Two half shells close round the back of a nine-way cable plug. This is the half that the screws enter first.

Datum: the end where the lead leaves, x = 0, with the plug toward -x; z = 0 is the plane where the halves meet.
- The other half's edge is 21.5 mm long and 17.8 wide as far as x = -18, then narrows to 11.4 at x = -9.5.
- Its pilot holes, 4.8 mm deep, lie at (-11.5, -6.5) and (-3.5, 5.1). Screws: 2.2 x 6.5 tapping, head 4.2 mm.
- Plug body 13.6 mm square. Its rim, 14.4 wide and 12.6 high, lies from x = -19.8 to -18.3 and must be held.
- Lead 6.4 mm, with a hexagonal ferrule, 8 mm across flats, from x = -9.5 to -6.5. It must stand a 50 N pull, and twist.
- Flame-retardant; 60,000 a year.

A thin shell with pockets on its inside is moulded, here in PA6 V0, with 1.5 mm walls and 1 degree of draft. All its pockets open toward the parting plane or straight outward, so the tool needs no slides.

At the mouth, the opening is 13.9 mm wide and laps the plug's 14.4 mm rim by 0.25 mm a side. That is little, but the rim is caught on both sides.

The ferrule lies in a hexagonal pocket, 8.1 mm across flats, which stops twist. A bulkhead 1.2 mm thick, 0.1 mm in front of it, takes the pull. Toward the exit the lead's channel is 5.7 mm and grips the jacket.

The screw seats are 2 mm thick, which sends 4.5 mm of each screw into the other half without bottoming. The holes are 2.4 mm and the head pockets 4.6 mm.

The model, in build123d:

```python
"""Hood bottom."""

import math
from build123d import *

DRAFT_MOULD = 1
CABLE_D = 6.4
FERRULE_L = 3
FERRULE_AF = 8
BULKHEAD_T = 1.2
PLUG_PITCH = 4.2
HOOD_L, HOOD_WALL, HOOD_MOUTH, HOOD_NECK = 21.5, 1.5, (8.9, 8.5), (5.7, 5.5)  # half widths and heights
HOOD_FUNNEL = (-18, -9.5)
HOOD_SCREW_AT = [(-11.5, 6.5), (-3.5, -5.1)]
HOOD_LOBE_D = 5.2
HOOD_SEAT = 2
HOOD_WEBS = [(-17.5, 8.5), (-9.5, -5.5)]  # where each screw lobe blends into the side
HOOD_CLEAR_D = 2.4
HOOD_HEAD_D = 4.6
HOOD_GRIP = 2.2
HOOD_FERRULE_X = -9.5


def outline(points, plane=Plane.XY, radius=0):
    """A closed polygon, with its corners rounded if a radius is given."""
    area = sum(a[0] * b[1] - b[0] * a[1] for a, b in zip(points, [*points[1:], points[0]]))
    with BuildSketch(plane) as sketch:
        Polygon(*(points if area > 0 else points[::-1]), align=None)
        if radius:
            fillet(sketch.vertices(), radius)
    return sketch.sketch


def funnel(inset, start, end):
    """Half the hood's body, or with an inset its hollow, on +z of the parting."""
    (wide, high), (narrow, low), (a, b) = HOOD_MOUTH, HOOD_NECK, HOOD_FUNNEL
    side = [(start, wide - inset), (a - inset / 4, wide - inset), *([(b - inset / 4, narrow - inset)] if end > b else []), (end, narrow - inset)]
    top = [(start, high - inset), (a - inset / 4, high - inset), *([(b - inset / 4, low - inset)] if end > b else []), (end, low - inset)]
    with BuildPart() as part:
        extrude(outline(side + [(x, -y) for x, y in side[::-1]]), high, taper=DRAFT_MOULD)
        extrude(outline([(start, 0), *top, (end, 0)], Plane.XZ), wide + 1, both=True, mode=Mode.INTERSECT)
    return part.part


side = -1
boss_h = HOOD_SEAT
hole_d = HOOD_CLEAR_D
head_d = HOOD_HEAD_D

plug_half, bulkhead = (3 * PLUG_PITCH + 1) / 2, HOOD_FERRULE_X + FERRULE_L + 0.1
screws, webs = ([(x, side * y) for x, y in places] for places in (HOOD_SCREW_AT, HOOD_WEBS))
with BuildPart() as part:
    add(funnel(0, -HOOD_L, 0))
    for (x, y), toe in zip(screws, webs):
        crest = (x - 0.3, y + math.copysign(HOOD_LOBE_D / 2 - 0.1, y))
        extrude(outline([toe, (toe[0], toe[1] - math.copysign(1, y)), (x, y - math.copysign(1, y)), crest]), boss_h, taper=DRAFT_MOULD)
    add(funnel(HOOD_WALL, HOOD_WALL - HOOD_L, -HOOD_GRIP), mode=Mode.SUBTRACT)
    with BuildSketch():
        with Locations((bulkhead, 0)):
            Rectangle(BULKHEAD_T, 2 * HOOD_NECK[0] - HOOD_WALL, align=(Align.MIN, Align.CENTER))
    extrude(amount=HOOD_NECK[1] - HOOD_WALL / 2, taper=-DRAFT_MOULD)
    with BuildSketch():
        with Locations(*screws):
            Circle(HOOD_LOBE_D / 2)
    extrude(amount=boss_h, taper=DRAFT_MOULD)
    with BuildPart():
        with BuildSketch():
            with Locations(*screws):
                Circle(max(head_d / 2 + 1, HOOD_LOBE_D / 2 + 0.2))
        extrude(amount=HOOD_MOUTH[1], taper=-DRAFT_MOULD)
        add(funnel(0, -HOOD_L, 0), mode=Mode.INTERSECT)
    if head_d:
        with BuildSketch(Plane.XY.offset(boss_h)):
            with Locations(*screws):
                Circle(head_d / 2)
            for x, y in screws:
                with Locations((x, y + math.copysign(head_d / 2, y))):
                    Rectangle(head_d, head_d)
        extrude(amount=HOOD_MOUTH[1], taper=-DRAFT_MOULD, mode=Mode.SUBTRACT)
    extrude(outline([(-plug_half - 0.15, 0), (plug_half + 0.15, 0), (plug_half + 0.03, plug_half + 0.05), (-plug_half - 0.03, plug_half + 0.05)], Plane.YZ.offset(-HOOD_L)),
            HOOD_WALL + 0.5, mode=Mode.SUBTRACT)
    with BuildSketch(Plane.YZ):
        Circle(CABLE_D / 2 - 0.35)
    extrude(amount=HOOD_FUNNEL[1] + 1, mode=Mode.SUBTRACT)
    with BuildSketch(Plane.YZ.offset(bulkhead)):
        RegularPolygon(FERRULE_AF / 2 + 0.05, 6, major_radius=False)
    extrude(amount=-FERRULE_L - 0.3, mode=Mode.SUBTRACT)
    with BuildSketch():
        with Locations(*screws):
            Circle(hole_d / 2)
    extrude(amount=HOOD_MOUTH[1], mode=Mode.SUBTRACT)

result = part.part
```
